- Holds the spring of a slipping brake clutch on a robot's motor shaft. The spring's force is set by shims, so this part must always stop at the same height.
- Datum: the shaft's Ø25 shoulder, z away from the motor.
- Shaft above it: M22 × 0.75, full thread from z = 1.1 to 4.3.
- Shims below: Ø25.2 bore, Ø35 outside, level with the shoulder. A disc spring presses them up with 305 N, near radius 13.
- A magnetic code ring, Ø39, sits at z = 4.3 and is read from above.
- Turns at up to 2,020 rpm, reverses often, dry. The shaft drives the clutch by flats, so no torque comes here.
- 8,000 a year.

The stop is the main thing: tightened hard on the shoulder, the nut can't change the spring's setting or work loose as the shaft reverses. So its lower face is flat from Ø22.6 outward and meets both shoulder and shims.

The shaft's thread can't run right up to the shoulder. A counterbore Ø22.6 and 1.2 mm deep clears its end, and 2.8 mm of thread remains, nearly four turns. That is ample for 305 N and the tightening.

The nut is 4 mm high, 0.3 mm short of the code ring. At Ø34 it backs the shims well beyond the spring's edge. Two Ø3 holes, 2 mm deep, take a pin spanner. I turn it in 303 stainless: it cuts cleanly and is almost non-magnetic, so it hardly disturbs the ring's field.

The model, in CadQuery:

```python
"""Clutch nut large. Z points away from the motor; the shaft's shoulder, the brief's datum, lies at z = 36 here."""

import cadquery as cq

EDGE = 0.3
NUT_WALL = 6
NUT_RELIEF = 1.2

nut_r = 11
nut_z = 36
motor_ring_z = 40.3

# Its counterbore clears the end of the shaft's thread.
relief_r = nut_r + EDGE
outside = nut_r + NUT_WALL
top = motor_ring_z - EDGE

piece = (
    cq.Workplane("XY", origin=(0, 0, nut_z))
    .circle(outside)
    .extrude(top - nut_z)
    .edges("%CIRCLE")
    .chamfer(EDGE)
    .faces("<Z")
    .workplane()
    .cboreHole(2 * nut_r, 2 * relief_r, NUT_RELIEF)
)

# For a pin spanner.
piece = (
    piece.faces(">Z")
    .workplane()
    .polarArray(nut_r + NUT_WALL / 2, 0, 360, 2)
    .hole(3, 2)
)

result = piece
```
